Five equal ribs carry an elevator's two skins on its hinge pin. With 24 aircraft a year, that makes 120 ribs.

Datum: the pin's axis, x forward.

- Pin: 5 mm, drawn out for service.
- Inside of the skins: round about the pin with a radius of 10.2 mm, then flat flanks to a point at x = -87. The skins' seam runs along the nose.
- A wooden wedge fills the trailing edge behind x = -64.7.
- Four ribs stand with their middles 6.7 mm from a hinge lug's, and the fifth 12.7 mm, behind a 6 mm collar. The lugs are 4.76 mm thick, and their bushes have a 1 mm flange.
- Greatest load on one rib: 190 N, from the pin.
- Outdoor use, with vibration.

Glue area and a good bearing for the pin matter most here, and 6 mm plywood gives both. It leaves at least 0.3 mm between a rib and a bush's flange. At 190 N the pin presses on it with 190 / (5 x 6) = 6.3 MPa.

The outline is laser cut 0.1 mm inside the skins. The pin's hole is drilled to 5.1 mm, as it needs a truer bore than the laser leaves, and the pin must slide out again.

The nose is cut flat at x = 9.6, which leaves 0.6 mm for the glue that squeezes out of the skins' seam. The tail is cut off at x = -63, just ahead of the wedge, where the rib is still 5.5 mm high; a sharp plywood tip would break. The shape is symmetrical, so all five can go in either way round.

The model, in FreeCAD:

```python
"""Elevator rib."""

import math
import FreeCAD as App
import Part
from FreeCAD import Vector

BOND = 0.1  # glue line between skins and what they cover
PLY = 6
STAB_NOSE = -3563
STAB_CHORD = 356
STAB_HALF = 20
ELEVATOR_X = -3832
PIN_D = 5
NOSE_FLAT = 0.6


def thickness_form(s):
    """Half the thickness of a NACA four-digit section, as a share of its largest."""
    return 10 * (0.2969 * math.sqrt(s) - 0.126 * s - 0.3516 * s**2 + 0.2843 * s**3 - 0.1036 * s**4)


def surface_section(radius, chord):
    """The face that fits inside the skins; a flat on its nose leaves room for the seam's glue."""
    # A round nose about the pin, and two flat flanks.
    r, a = radius - BOND, math.asin(radius / chord)
    rear, front = 24 - chord, radius - NOSE_FLAT
    z = -PLY / 2
    rear_y = (r + rear * math.sin(a)) / math.cos(a)
    front_y = math.sqrt(r**2 - front**2)
    tail = [Vector(rear, side * rear_y, z) for side in (1, -1)]
    touch = [Vector(-r * math.sin(a), side * r * math.cos(a), z) for side in (1, -1)]
    nose = [Vector(front, side * front_y, z) for side in (1, -1)]
    edges = [
        Part.LineSegment(tail[1], touch[1]).toShape(),
        Part.Arc(touch[1], Vector(0, -r, z), nose[1]).toShape(),
        Part.LineSegment(nose[1], nose[0]).toShape(),
        Part.Arc(nose[0], Vector(0, r, z), touch[0]).toShape(),
        Part.LineSegment(touch[0], tail[0]).toShape(),
        Part.LineSegment(tail[0], tail[1]).toShape(),
    ]
    return Part.Face(Part.Wire(edges))


radius = STAB_HALF * thickness_form((STAB_NOSE - ELEVATOR_X) / STAB_CHORD)
chord = ELEVATOR_X - STAB_NOSE + STAB_CHORD

rib = surface_section(radius, chord).extrude(Vector(0, 0, PLY))
pin_hole = Part.makeCylinder((PIN_D + 0.1) / 2, PLY + 2, Vector(0, 0, -PLY / 2 - 1))

result = rib.cut(pin_hole)
Part.show(result)
```
